Between a toy robot's shoulders and its turning head stands a fixed block that hides and steadies the neck axle, and stops a child's hand from twisting the head beyond 52 degrees either way. With the datum where the axle's centre line meets the shoulder seat, the seat has 4.8 mm holes, which widen to 5.4 mm at the mouth and go right through its 2.7 mm plate, at 6.5 mm left and right, tiles leave 24 mm of width, and the seat runs from 16 mm in front to 8.9 mm behind. The axle is 4.6 mm across, the head's underside passes at 18.0 mm, and from it hangs a lug 1.8 mm high and 4.4 mm wide, at 3.7 to 6.6 mm radius, which points to the rear when the head looks ahead; allow for 0.5 N m from a hand, and 20,000 blocks a year.

The block is 17.9 mm high, which leaves 0.1 mm under the head. It is 20 mm wide and reaches from 11 mm ahead of the axle to 8.4 mm behind, inside the room between the tiles.

It is an ABS box, open below, with 1.6 mm walls and a 2 mm roof, so an injection mould forms it from above and below without slides. Only the studs' beads stand 0.1 mm in its way: their slit halves spring past once the cores in their bores and slits are drawn back. A 4.8 mm hole in the roof guides the axle with 0.2 mm of play.

An arc-shaped slot through the roof takes the head's lug and ends where the lug has turned 52 degrees each way. At 0.5 N m and 5.15 mm mean radius the lug presses with 97 N on about 5 mm², or 20 MPa, which ABS bears for a moment's twist.

Two slit studs, 13 mm apart, snap into the seat and take that torque as 38 N each. Their bosses run up to the roof, so the load goes straight down into the shoulders.

The part in build123d (millimetres):

```python
"""Neck block."""

import math
from functools import cache
from build123d import *

PITCH = 8
HOLE = 4.8
RECESS = 0.5
SLIT = 1.2
STUD_D, STUD_BEAD, STUD_ROOT, STUD_L, STUD_BORE, STUD_BOSS = 4.7, 4.9, 5.2, 3.8, 2.6, 6  # its halves spring into a hole
WALL = 1.6
DRAFT = 0.7
SLOPE = math.tan(math.radians(DRAFT))
DRUM_D = 39
BELT_BEND_D = DRUM_D - 1.4  # of a track's belt; from DRUM_D to SHOULDER_Z the sizes only add up to the shoulders' height, which cancels out of NECK_H
BELT_T = 1.4
RIB_H = 0.8
AXLE_Z = BELT_BEND_D / 2 + BELT_T + RIB_H
TOP_Z = AXLE_Z + 5 * PITCH
GEAR_MODULE = 1
GEAR_TEETH = (12, 36)
DRIVE_Z = TOP_Z + GEAR_MODULE * sum(GEAR_TEETH) / 2
HIP_Z = DRIVE_Z + 2 * PITCH
RAIL_LOW = HIP_Z + 3 * PITCH
RAIL_HOLES = 11
RAIL_HIGH = RAIL_LOW + (RAIL_HOLES - 1) * PITCH
SHOULDER_Z = RAIL_HIGH + 2 * PITCH
YOKE_TOP = 2.8
NECK_W, NECK_FRONT, NECK_BACK = 20, -11, 8.4
HEAD_STOP = 52
STOP_RADII, STOP_W, STOP_H = (3.7, 6.6), 4.4, 1.8  # the head's lug in the neck block
HEAD_Z = SHOULDER_Z + 43.6
CROWN = [(-16.4, 18.8), (19.4, 18.8), (19.9, 4.1)]
Z = Vector(0, 0, 1)


def turned(*points):
    """A solid of revolution about z, from (radius, z) points."""
    with BuildPart() as solid:
        with BuildSketch(Plane.XZ):
            Polygon(*points, align=None)
        revolve(axis=Axis.Z)
    return solid.part


def prism(outline, start, end, taper=DRAFT):
    """An outline that stands at z = start and narrows toward z = end."""
    with BuildPart() as solid:
        with BuildSketch(Plane.XY.offset(start)):
            add(outline)
        extrude(amount=end - start, dir=Z)
        walls = [face for face in solid.faces() if abs(face.normal_at().Z) < 0.5]
        draft(walls, Plane((0, 0, start), z_dir=(0, 0, end - start)), taper)
    return solid.part


def rounded(x0, x1, y0, y1, r):
    with BuildSketch() as outline:
        with Locations(((x0 + x1) / 2, (y0 + y1) / 2)):
            RectangleRounded(x1 - x0, y1 - y0, r)
    return outline.sketch


def centred(w, h, r):
    return rounded(-w / 2, w / 2, -h / 2, h / 2, r)


def add_at(points, feature, rotation=(0, 0, 0)):
    with Locations(*points):
        add(feature, rotation=rotation)


@cache
def stud(rise=0):
    """A slit stud with a bead near its tip, below z = 0, under a boss that rises so far."""
    r, bead, boss, bore = STUD_D / 2, STUD_BEAD / 2, STUD_BOSS / 2, STUD_BORE / 2
    top = [(boss, 0), (boss + SLOPE * rise, rise), (bore - SLOPE * rise, rise)] if rise else [(bore, 0)]
    shank = [(r - 0.2, -STUD_L), (bead, 0.6 - STUD_L), (bead, 1.1 - STUD_L), (r, 1.7 - STUD_L), (r, -RECESS), (STUD_ROOT / 2, 0)]
    with BuildPart() as solid:
        add(turned((bore + SLOPE * STUD_L, -STUD_L), *shank, *top))
        add(prism(centred(2 * STUD_BOSS, SLIT + 0.1, 0.2), -STUD_L, 0), mode=Mode.SUBTRACT)
    return solid.part


def lug_sector(radii, wide, swing=0, play=0):
    """A stop lug that points to +y, swept so far each way."""
    near, far = radii
    with BuildSketch() as sector:
        for turn in {-swing, swing}:
            Rectangle(wide, 2 * far, turn, align=(Align.CENTER, Align.MIN))
        if swing:
            Polygon((0, 0), (2 * far * math.tan(math.radians(swing)), 2 * far), (-2 * far * math.tan(math.radians(swing)), 2 * far), align=None)
        Circle(far + play, mode=Mode.INTERSECT)
        Circle(near - play, mode=Mode.SUBTRACT)
    return sector.sketch


NECK_STUD_X = 6.5
NECK_H = HEAD_Z - PITCH / 2 - CROWN[0][1] - SHOULDER_Z - YOKE_TOP - 0.1


@cache
def make_neck_block():
    with BuildPart() as neck:
        add(prism(rounded(-NECK_W / 2, NECK_W / 2, NECK_FRONT, NECK_BACK, 1.5), 0, NECK_H))
        add(prism(rounded(WALL - NECK_W / 2, NECK_W / 2 - WALL, NECK_FRONT + WALL, NECK_BACK - WALL, 0.5), 0, NECK_H - 2), mode=Mode.SUBTRACT)
        add_at([(-NECK_STUD_X, 0), (NECK_STUD_X, 0)], stud(NECK_H - 1))
        extrude(lug_sector(STOP_RADII, STOP_W, HEAD_STOP, 0.2).moved(Pos(0, 0, NECK_H - STOP_H - 0.2)), 3, dir=Z, mode=Mode.SUBTRACT)
        with Locations((0, 0, NECK_H)):
            Hole(HOLE / 2, 3)
    return neck.part


result = make_neck_block()
```
